In the drag brake of a rod reel, a hand-turned M6 screw loads a compression spring through this small piece, which has to pass on the push without letting the screw's tip wind or tilt the spring. Screw and spring share the axis of a 13.5 mm bore in stainless steel; the spring is 13 mm outside, of 2 mm wire, and presses with 90 N as set. Water and grit get in, the piece moves a few millimetres whenever the drag is adjusted, and one is needed in each of 400 reels a year.

The screw's tip turns on one side while the spring should stand still on the other. Brass is a good partner for both: it slides on the steel tip, and it doesn't gall in the stainless bore when the drag is adjusted. C360 also turns quickly, so the piece is made from bar and parted off complete.

It is a 13.3 mm disc, 3 mm thick, with 0.2 mm of play in the bore. The whole end coil of the spring rests on it.

A pilot, 8.6 mm across and 2 mm high, enters the spring, whose inside is 13 − 2 × 2 = 9 mm. That keeps the spring central to 0.3 mm: 0.2 mm a side on the pilot and 0.1 mm a side on the disc. The spring has only 0.25 mm a side in the bore, so a coil can still touch the wall, but only lightly, as a spring 18 mm long when free and 11 mm in mean diameter is too short to buckle. Both leading edges have 0.5 mm chamfers, so the disc enters the bore and the pilot enters the coil without catching.

The part in build123d (millimetres):

```python
"""Brake seat."""

import math
from collections import namedtuple
from build123d import *

Via = namedtuple("Via", "x y")


def sin(degrees):
    return math.sin(math.radians(degrees))


def tan(degrees):
    return math.tan(math.radians(degrees))


BRAKE_SEAT_T = 3
BRAKE_SEAT = [(0, 0), (13.3, 0, 0.5), (13.3, BRAKE_SEAT_T), (8.6, BRAKE_SEAT_T), (8.6, BRAKE_SEAT_T + 2, 0.5), (0, BRAKE_SEAT_T + 2)]


def edges_through(corners):
    """The lines and arcs of a closed outline."""
    runs = []
    for before, corner, after in zip([corners[-1], *corners], corners, [*corners[1:], corners[0]]):
        here, size = Vector(corner[:2]), corner[2] if len(corner) > 2 else 0
        back, on = (Vector(before[:2]) - here).normalized(), (Vector(after[:2]) - here).normalized()
        half = back.get_angle(on) / 2
        if size > 0:
            runs += [(here + back * size, False), (here + on * size, False)]
        elif size < 0:
            reach = -size / tan(half)
            runs += [(here + back * reach, False), (here + (back + on).normalized() * (size - size / sin(half)), True), (here + on * reach, False)]
        else:
            runs.append((here, isinstance(corner, Via)))
    edges = []
    for (a, bent), (b, via), (c, _) in zip(runs, runs[1:] + runs[:1], runs[2:] + runs[:2]):
        if via:
            edges.append(Edge.make_three_point_arc(a, b, c))
        elif not bent and (b - a).length > 1e-6:
            edges.append(Edge.make_line(a, b))
    return edges


def outline(corners):
    """A flat face inside those corners, looking up."""
    face = Face(Wire(edges_through(corners)))
    return face if face.normal_at().Z > 0 else -face


def halved(corners):
    return [Via(c[0] / 2, c[1]) if isinstance(c, Via) else (c[0] / 2, *c[1:]) for c in corners]


def half_section(corners):
    """Half the section of a turned piece, ready to revolve about z."""
    return Plane.XZ * outline(halved(corners))


with BuildPart() as seat:
    revolve(half_section(BRAKE_SEAT), Axis.Z)

result = seat.part
```
